A plate at each end of a 630 A changeover switch clamps its moulded housing and stands it on the cabinet panel; 40,000 are needed a year. Measured from the panel, the plate's centre line and the housing's end face, the shaft axis is 120.5 mm up, and a lobed shaft end 35 mm across turns there. M6 studs pass 43 mm either side of the shaft, an M8 earth bolt sits 30 mm up, and M8 panel screws sit 25 mm either side of centre and 15.5 mm out. The housing's rim leaves 105.9 mm of width and ends 56.2 mm above the shaft; a spring chamber reaching 55 mm above the shaft must be covered. The two plates share 45 Nm about the shaft axis. Indoors, with some condensation.

One bent piece can be both clamp and foot, and a symmetrical one serves both ends. I use 2.5 mm DC01, pierced and blanked in one die, bent, then zinc plated against condensation. The plate is 105.5 mm wide and 176.5 mm high, which fits the rim and covers the spring chamber by 1 mm.

The foot reaches 23.5 mm from the housing, so a 16 mm washer at 15.5 mm just fits on it and clears the bend, whose inside radius equals the thickness. If each plate takes 22.5 Nm, the far screw holds about 290 N (22.5 Nm / 78 mm), 13 mm from the upright. Spread over 40 mm of foot that is about 90 MPa, below DC01's yield.

The shaft hole is 37 mm, 1 mm clear all round. The foot's slots are 9 mm wide and open at its end. The earth hole lies well above the bend, so bending does not distort it.

The model, in build123d:

```python
"""End plate. Inner face on x = 0, foot toward +x."""

from build123d import *

SHAFT_Z = 120.5
BODY_END = 102.5
STUD_Y = 43
STUD_HOLE = 6.6
PLATE_W, PLATE_T, PLATE_TOP, PLATE_R = 105.5, 2.5, 176.5, 4.5
FOOT_END, SLOT_X, SLOT_Y, SLOT_W = 126, 118, 25, 9  # slots for M8 at 236 x 50
PLATE_HOLE, EARTH_Z, EARTH_HOLE = 37, 30, 9  # the earth bolt takes an M8 lug


def rounded(corners):
    """A sketch from corners (x, y, radius)."""
    with BuildSketch() as sketch:
        Polygon(*[c[:2] for c in corners], align=None)
        for x, y, r in corners:
            if r:
                fillet(sketch.vertices().sort_by_distance((x, y, 0))[0], r)
    return sketch.sketch


foot = FOOT_END - BODY_END
with BuildPart() as plate:
    with BuildSketch(Plane.XZ):
        add(rounded([(0, 0, 2 * PLATE_T), (foot, 0, 0), (foot, PLATE_T, 0), (PLATE_T, PLATE_T, PLATE_T), (PLATE_T, PLATE_TOP, 0), (0, PLATE_TOP, 0)]))
    extrude(amount=PLATE_W / 2, both=True)
    fillet(plate.edges().filter_by(Axis.X).group_by(Axis.Z)[-1] + plate.edges().filter_by(Axis.Z).group_by(Axis.X)[-1], PLATE_R)
    with BuildSketch(Plane.YZ):
        with Locations((0, SHAFT_Z)):
            Circle(PLATE_HOLE / 2)
            with GridLocations(2 * STUD_Y, 0, 2, 1):
                Circle(STUD_HOLE / 2)
        with Locations((0, EARTH_Z)):
            Circle(EARTH_HOLE / 2)
    extrude(amount=PLATE_T, mode=Mode.SUBTRACT)
    with BuildSketch():
        with Locations((foot, SLOT_Y), (foot, -SLOT_Y)):
            SlotCenterToCenter(2 * (FOOT_END - SLOT_X), SLOT_W)
    extrude(amount=PLATE_T, mode=Mode.SUBTRACT)

result = plate.part
```
